We need the bearing for the nodding axis of a desktop robot head, one in each of two upright posts. Take the post's inner face as datum. The post is 6 mm thick and has a 10.0 mm reamed hole. A stainless steel shaft of 5.92 mm runs through it.

On the inner side, the block that carries the head has its side face 1.6 mm from the datum. On the left post's outer side, a gear hub of 19 mm diameter has its face 7.0 mm from the datum. The bearing must locate both sideways, with about 0.1 mm of play at each. Stop pins stand close by, so stay within 22 mm diameter on the inner side.

The shaft swings through 35 degrees at up to 60 deg/s. When the motor stalls against a stop, one bearing sees up to 200 N. Dry room, no regular oiling. Four a year.

The bearing has to guide a slow, swinging shaft and also act as a thrust face on both sides. A plain flanged bush does all of that in one turned piece. Phosphor bronze runs well on steel at this speed, though not dry: the bore and both thrust faces get a smear of grease at assembly, which is enough at 3 mm/s without regular oiling. The 6.0 mm bore gives 0.08 mm of clearance before pressing, and 200 N over 6 x 7.6 mm of bore is only 4.4 MPa.

The seat is 10.04 mm, a firm press in the 10.0 mm hole. The flange, 14 mm across and 1.5 mm thick, leaves 0.1 mm to the block. The barrel is 6.9 mm long, so it stands 0.9 mm out of the post and the gear's hub runs on bronze, not on the post, again with 0.1 mm of play.

Seat and bore are turned in one chucking to keep them concentric. Both ends of the bore have 0.4 mm lead-ins for the shaft, and the seat has one for pressing.

The part in build123d (millimetres):

```python
"""Pitch bush."""

from build123d import *

LEAD_IN = 0.4
POST_T = 6
POST_Y = 28
POST_IN = POST_Y - POST_T / 2
UPPER_GEAR_Y = -32
SHAFT_D = 6
BUSH_D, BUSH_TIGHT, BUSH_FLANGE_D, BUSH_FLANGE_T = 10, 0.04, 14, 1.5
BUSH_CHAMFER, END_PLAY = 0.8, 0.1
BUSH_L = -UPPER_GEAR_Y - END_PLAY - POST_IN  # the upper gear's hub stops on the bush, and sets the shaft's depth


def outline(points, plane=Plane.XY):
    with BuildSketch(plane) as sketch:
        with BuildLine():
            Polyline(*points, close=True)
        make_face()
    return sketch.sketch


def turned(profile):
    """Revolves a half section of (radius, z) about z."""
    revolve(outline(profile, Plane.XZ), Axis.Z)


bore, seat, flange = SHAFT_D / 2, (BUSH_D + BUSH_TIGHT) / 2, BUSH_FLANGE_D / 2
with BuildPart() as bush:
    turned([(bore, BUSH_FLANGE_T - LEAD_IN), (bore + LEAD_IN, BUSH_FLANGE_T), (flange - BUSH_CHAMFER, BUSH_FLANGE_T), (flange, BUSH_FLANGE_T - BUSH_CHAMFER), (flange, 0),
            (seat, 0), (seat, LEAD_IN - BUSH_L), (seat - LEAD_IN, -BUSH_L), (bore + LEAD_IN, -BUSH_L), (bore, LEAD_IN - BUSH_L)])

result = bush.part
```
